The hub is the core of a punch wheel that turns between two steel cheeks 9 mm apart. It holds six cutting tubes, 60° apart, pointing outward.

Measured from the wheel's axis, the tube edges must lie at 28.5 mm. Each tube has a knurled shank, 6.08 mm over the knurl and 5 mm long, then a round 7 mm collar whose flat underside is 14 mm from the edge. Cutting pushes one tube inward with 700 N. Waste up to 4.5 mm across leaves through each tube's inner end and must pass on into the hollow axle. The axle has a 15.06 mm seat and a 15.9 mm shoulder on the near side.

A spring nose with a 2 mm radius, on a 4 mm wide tongue, presses on the near face 12 mm from the axis and 150° round from the working tube. It must hold each of the six places without play. Yearly need: 200,000.

Six radial sockets, a bore and a row of notches have to share 8.6 mm of width, which leaves 0.2 mm to each cheek. I turn the hub from thick tube in free-cutting steel 11SMnPb30, 30 mm across with a 15 mm bore for the press fit.

The sockets are reamed to 6 mm, right through to the bore, so that waste falls inward. That leaves 1.3 mm of wall on each side. Each has a 7.2 mm spot face, 0.5 mm deep. The rim curves away by 0.44 mm over that width, so the cut is just deep enough to give the collar a complete flat. The seat lies at 14.5 mm radius, and 700 N on its 10 mm² is 69 MPa.

The notches are 90° V grooves, 3 mm deep, so the round nose rests on both flanks. They would break into the sockets if they lay over them, so they lie midway between, where the nose stands. They run out at the rim for a straight milling pass.

CAD program (FreeCAD, mm):

```python
"""Hub."""

import FreeCAD as App
import Part
from FreeCAD import Vector

SHEET = 1.5
WIDTH, SIDE_PLAY = 12, 0.2
BORES = (4.5, 4, 3.5, 3, 2.5, 2)
INDEX = 360 / len(BORES)
PUNCH_ANGLES = [90 - i * INDEX for i in range(len(BORES))]
HUB_D, HUB_BORE, HUB_CHAMFER = 30, 15, 0.3
HUB_WIDTH = WIDTH - 2 * (SHEET + SIDE_PLAY)
SOCKET_D, SPOT_FACE = 6, (7.2, 0.5)
NOTCH_DEPTH, NOTCH_END = 3, 10  # six radial 90 degree V notches in the hub's near face

ORIGIN, X, Z = Vector(0, 0, 0), Vector(1, 0, 0), Vector(0, 0, 1)

base = Vector(0, 0, -HUB_WIDTH / 2)
hub = Part.makeCylinder(HUB_D / 2, HUB_WIDTH, base)
hub = hub.cut(Part.makeCylinder(HUB_BORE / 2, HUB_WIDTH, base))
rims = [
    e for e in hub.Edges
    if isinstance(e.Curve, Part.Circle) and e.Curve.Radius > HUB_BORE / 2 + 0.01
]
hub = hub.makeChamfer(HUB_CHAMFER, rims)

seat = Vector(HUB_D / 2 - SPOT_FACE[1], 0, 0)
socket = Part.makeCylinder(SOCKET_D / 2, (HUB_D - HUB_BORE) / 2 + 1, seat, -X)
socket = socket.fuse(Part.makeCylinder(SPOT_FACE[0] / 2, 2 * SPOT_FACE[1], seat, X))
for angle in PUNCH_ANGLES:
    hub = hub.cut(socket.rotated(ORIGIN, Z, angle))

# half cone that rounds off the inner end of the V
notch_tip = Part.makeCone(0, NOTCH_DEPTH, NOTCH_DEPTH, Vector(0, 0, -NOTCH_DEPTH), Z, 180)
notch_tip = notch_tip.rotated(ORIGIN, Z, 90)
profile = Part.makePolygon([
    Vector(0, 0, -NOTCH_DEPTH),
    Vector(0, NOTCH_DEPTH, 0),
    Vector(0, -NOTCH_DEPTH, 0),
    Vector(0, 0, -NOTCH_DEPTH),
])
notch = Part.Face(profile).extrude(X * (HUB_D / 2)).fuse(notch_tip).removeSplitter()
notch.translate(Vector(NOTCH_END, 0, HUB_WIDTH / 2))
for i in range(len(BORES)):
    hub = hub.cut(notch.rotated(ORIGIN, Z, i * INDEX))

result = hub.removeSplitter()
Part.show(result)
```
